This is the member under a jack's saddle that passes the load to the bracket's two cheeks. Heights are from the bracket's pivot pin.

The cheeks' inner faces are 84 mm apart; their top edges are at 45 mm and run from 56 mm ahead of the pin to 52 behind. The saddle's 29.8 mm stem comes down on the pin's centreline and must turn freely. Its shoulder rests on a boss, 50 mm across and 18 deep, which is welded to this part with its upper face at 39 mm. An 8 mm front plate also meets the part at that height. The saddle's dish starts at 63 mm. With the arm down, the arm's own top plate comes to 52 mm behind the pin at a height of 40 mm.

The load is 19.6 kN, and may sit 57 mm to one side. Yearly need: 2,000.

The worst case is the load 57 mm to one side. One cheek then takes 9.8 + 19.6 × 57 / 84 = 23.1 kN. The boss stiffens the middle, so the section to check is at its edge, 17 mm from the cheek.

A flat plate 104 mm long and 15 thick has 3,900 mm³ there: 23,100 × 17 / 3,900 = 101 MPa. In 8 mm plate the same sum gives about 354 MPa, which is yield for S355.

The plate is laser-cut from 15 mm S355, 84 mm wide to fit between the cheeks, with a 30 mm hole for the stem. That hole is cut at 28 mm and bored to 30 in line with the boss's bore once the boss is welded on: a laser's edge in plate this thick can taper or stray by more than the stem's 0.2 mm of play. Its top lies at 54 mm, 9 above the cheeks' edges, and that step takes a fillet weld along each side. At the front it is flush with the cheeks. At the rear it stops 48 mm behind the pin, which clears the lowered arm's top plate by 4 mm.

CAD program (CadQuery, mm):

```python
"""Bracket top. z = 0 is its upper face, 54 above the pivot pin's axis; x runs aft from the pin."""

import cadquery as cq

CHEEK_Y = 41
BRACKET_X = (-56, 48)
BRACKET_TOP_T = 15
BRACKET_IN = CHEEK_Y + 1
STEM_D = 30

result = (
    cq.Workplane("XY")
    .center(sum(BRACKET_X) / 2, 0)
    .rect(BRACKET_X[1] - BRACKET_X[0], 2 * BRACKET_IN)
    .extrude(-BRACKET_TOP_T)
    .edges("|Z")
    .fillet(1)
    .cut(cq.Workplane("XY").circle(STEM_D / 2).extrude(-BRACKET_TOP_T))
)
```
